The motor's torque enters a planetary gearhead through this gear: 6.37 N m at 3,000 rpm, 19.1 N m at starts, in both directions. From z = 0 at its front end, three 30-tooth planets, module 1, 20 degrees, thinned by 0.04 mm, run at z = 0 to 12 on axes 30 mm from its own; the stage ratio needs 30 teeth here too, with about 0.08 mm of backlash. Its driver is a steel hub, hardened to about 30 HRC, whose nose ends at z = 14; the nose is 29 mm across with a plain bore 16 H7, 15 deep, chamfered 0.5 mm at its mouth. A cage with a 34 mm bore turns round both; its front wall, too narrow for the gear to enter, stands at z = -0.5, and another shaft ends inside that wall at z = -1. Grease surrounds it, and yearly need is 2,000.

I hob it from 16MnCr5, case-harden it and grind only the shank. Thinning the teeth by 0.04 mm gives the 0.08 mm of backlash with flanks left as quenched. The 32 mm tips pass the cage's 34 mm bore. Behind the 13 mm of teeth the neck drops to 22 mm, below the 27.5 mm roots, so the hob runs out freely.

A key or pin would weaken a 16 mm shank and add play, so a press fit alone carries the torque. The shank is 16.045 to 16.056 mm, at least 0.027 tight in the H7 bore. That presses with about 123 MPa, and over 13 mm of contact at a friction of 0.1 it holds some 64 N m, three times the peak. The neck's face stops on the hub's nose and sets the depth. The shank is 14 mm long, so its end stays 1 mm off the bottom. The joint isn't meant to come apart again.

The model, in build123d:

```python
"""First sun."""

import math
from build123d import *

LEAD = 0.5  # lead-in chamfer
EDGE = 0.3  # bevel that fills the corner between neck and shank
OUTPUT_HOUSING_L, RING_L = 46, 65
MODULE, PRESSURE_ANGLE = 1, 20
INPUT_THIN = 0.04
SUN_TEETH = 30
SUN_TIP = MODULE * (SUN_TEETH + 2)
INPUT_AT = OUTPUT_HOUSING_L + RING_L
HUB_BEARING_Z = 14
FIRST_SUN_AT, FIRST_SUN_FACE, SUN_NECK_D, SUN_SHANK_D, SUN_SHANK_L = 95, 13, 22, 16, 14
SUN_PRESS = 0.05
HUB_AT = INPUT_AT + HUB_BEARING_Z
HUB_NOSE = 16
SUN_NECK_END = HUB_AT - HUB_NOSE - FIRST_SUN_AT
FIRST_SUN_OUTSIDE = [
    (SUN_TIP, 0, LEAD), (SUN_TIP, FIRST_SUN_FACE, LEAD), (SUN_NECK_D, FIRST_SUN_FACE, LEAD), (SUN_NECK_D, SUN_NECK_END),
    (SUN_SHANK_D + SUN_PRESS, SUN_NECK_END, EDGE), (SUN_SHANK_D + SUN_PRESS, SUN_NECK_END + SUN_SHANK_L, LEAD)]


def polar(radius, angle):
    return radius * math.cos(math.radians(angle)), radius * math.sin(math.radians(angle))


def chamfered(points):
    """The corners of a closed (diameter, z) outline, each chamfered one as two."""
    corners = []
    for before, (d, z, *size), after in zip(points[-1:] + points, points, points[1:] + points[:1]):
        for other in (before, after) if size else ():
            share = size[0] / math.hypot((other[0] - d) / 2, other[1] - z)
            corners.append((d + (other[0] - d) * share, z + (other[1] - z) * share))
        corners += [] if size else [(d, z)]
    return corners


def polygon_section(corners):
    with BuildSketch(Plane.XZ) as half:
        with BuildLine():
            Polyline([(d / 2, z) for d, z in chamfered(corners)], close=True)
        make_face()
    return half.sketch


def section(outside, inside=None):
    """Half section of a turned piece, to revolve about Z."""
    inside = inside or [(0, outside[0][1]), (0, outside[-1][1])]
    return polygon_section(outside + inside[::-1])


def flank(teeth, module, radius, thin):
    """Half the angle that an involute tooth spans at a radius."""
    pitch, alpha = module * teeth / 2, math.radians(PRESSURE_ANGLE)
    here = math.acos(min(1, pitch * math.cos(alpha) / radius))
    return math.degrees((math.pi * module / 2 - thin) / (2 * pitch) + math.tan(alpha) - alpha - math.tan(here) + here)


def gear_shape(teeth, module, tip, root, thin):
    """Involute teeth, one of them on +X; roots under the base circle are rounded. A negative thin gives the room for inner teeth."""
    low = max(root, module * teeth * math.cos(math.radians(PRESSURE_ANGLE))) / 2
    radii, step = (low, (2 * low + tip / 2) / 3, tip / 2), 360 / teeth
    spans = [flank(teeth, module, r, thin) for r in radii]
    rise, fall = ([polar(r, side * a) for r, a in zip(radii, spans)] for side in (-1, 1))
    with BuildLine() as tooth:
        ThreePointArc(rise)
        ThreePointArc(rise[-1], polar(tip / 2, 0), fall[-1])
        ThreePointArc(fall)
        ThreePointArc(fall[0], polar(root / 2, step / 2), polar(low, step - spans[0]))
    with BuildSketch() as shape:
        make_face([edge.rotate(Axis.Z, k * step) for k in range(teeth) for edge in tooth.edges()])
    return shape.sketch


def hobbed_shape(teeth, thin):
    return gear_shape(teeth, MODULE, MODULE * (teeth + 2.2), MODULE * (teeth - 2.5), thin)


outside = FIRST_SUN_OUTSIDE
inside = None
teeth = SUN_TEETH
face = FIRST_SUN_FACE
thin = INPUT_THIN

with BuildPart() as gear:
    revolve(section(outside, inside), Axis.Z)
    with BuildSketch():
        Circle(MODULE * teeth)
        add(hobbed_shape(teeth, thin), mode=Mode.SUBTRACT)
    extrude(amount=face, mode=Mode.SUBTRACT)

result = gear.part
```
